A small lead screw moves a robot finger sideways. Its motor must take no thrust, so I need the lower bearing that holds the screw in its housing. It must also let the fitter set the end float to about 0.01 mm.

Heights are from the top of the housing:
- The screw's thrust collar is 5.1 mm across; its underside is at -3.01 mm.
- Below the collar the screw has a plain tail of 2.94 mm diameter, down to -5.8 mm.
- The housing is threaded M7 × 0.5 from below, because the motor's nose screws in there. The nose ends at -6.0 mm.

The screw pushes with 140 N while it turns at up to 470 rpm, and with 180 N at peak. It is greased and runs for about a second at a time. The fitter can reach the part only from below, before the motor goes in. Make 900 a year.

The part has to be bearing, thrust face and adjuster within 2.99 mm of height. The housing is already threaded for the motor, so I use the same M7 × 0.5 thread along the gland's whole length. One turn moves it 0.5 mm; backing off by 7° gives 0.01 mm of float. Thread locker then holds it.

It is 2.7 mm long, which leaves about 0.3 mm to the motor's nose. The 3 mm bore guides the 2.94 mm tail. The collar bears on the ring between 3 and 5.1 mm, 13.4 mm²: 140 N gives 10.5 MPa and 180 N gives 13.5, a modest load for greased phosphor bronze against steel.

A slot 1 mm wide and 0.6 mm deep crosses the lower face for a forked driver that clears the screw's tail. The gland is turned from bar, and the slot is cut afterwards.

CAD program (build123d, mm):

```python
"""Spread gland. The lead screw's lower bearing. It is run in until the screw has no end float, and backed off 7 degrees.
Z = 0 is its slotted lower face, 5.72 mm below the top of the housing; Z points up to the screw's collar."""

import math
from build123d import *

EYE = "eye"
LEAD = 0.3  # lead-in chamfer
SHAFT = 3
ADJUSTER_D = 10
SPANNER_SLOT = (1, 0.6)
GLAND_LENGTH = 2.7
SPREAD_NOSE = 7


def outline(*nodes):
    """A face of lines and tangent arcs through corners and round eyes, counter-clockwise."""
    circles = [(Vector(*node[:2]), node[2] if EYE in node else 0) for node in nodes]
    runs = []
    for (a, ra), (b, rb) in zip(circles, circles[1:] + circles[:1]):
        out = (b - a).normalized().rotate(Axis.Z, -math.degrees(math.acos((ra - rb) / (b - a).length)))
        runs.append([a + out * ra, b + out * rb])
    ways, arcs = [(b - a).normalized() for a, b in runs], []
    for k, node in enumerate(nodes):
        if len(node) == 3:
            back = node[2] * math.tan(math.radians(ways[k - 1].get_angle(ways[k])) / 2)
            runs[k - 1][1] -= ways[k - 1] * back
            runs[k][0] += ways[k] * back
        if len(node) > 2:
            arcs.append(Edge.make_tangent_arc(runs[k - 1][1], ways[k - 1], runs[k][0]))
    return Face(Wire([Edge.make_line(a, b) for a, b in runs if (b - a).length > 1e-6] + arcs))


def box(u0, u1, v0, v1, r=0):
    return outline(*((u, v, r) if r else (u, v) for u, v in ((u0, v0), (u1, v0), (u1, v1), (u0, v1))))


def level(axis, at):
    """The sketch plane across an axis: (y, z) for x, (x, z) for y, (x, y) for z."""
    return {"x": Plane.YZ.offset(at), "y": Plane.XZ.offset(-at), "z": Plane.XY.offset(at)}[axis]


def along(axis, sign=1):
    return Vector(*(math.copysign(1, sign) * (axis == name) for name in "xyz"))


def pad(axis, sketch, start, end, mode=Mode.ADD):
    extrude(level(axis, start) * sketch, amount=abs(end - start), dir=along(axis, end - start), mode=mode)


def pocket(axis, sketch, start, end):
    pad(axis, sketch, start, end, Mode.SUBTRACT)


def spin(axis, centre, start, sign, profile, mode=Mode.ADD):
    """Revolves a profile of (radius, depth) about an axis through centre, from start in the direction of sign."""
    mouth = Plane(level(axis, start).from_local_coords(centre), z_dir=along(axis, sign))
    revolve(mouth * (Plane.XZ * outline(*profile)), Axis(mouth.origin, mouth.z_dir), mode=mode)


def turning(*profile):
    spin("z", (0, 0), 0, 1, profile)


def spanner_slot():
    pocket("z", box(-SPANNER_SLOT[0] / 2, SPANNER_SLOT[0] / 2, -ADJUSTER_D, ADJUSTER_D), 0, SPANNER_SLOT[1])


bore, r = SHAFT / 2, SPREAD_NOSE / 2
with BuildPart() as gland:
    turning((bore, 0), (r, 0), (r, GLAND_LENGTH - LEAD), (r - LEAD, GLAND_LENGTH), (bore, GLAND_LENGTH))
    spanner_slot()

result = gland.part
```
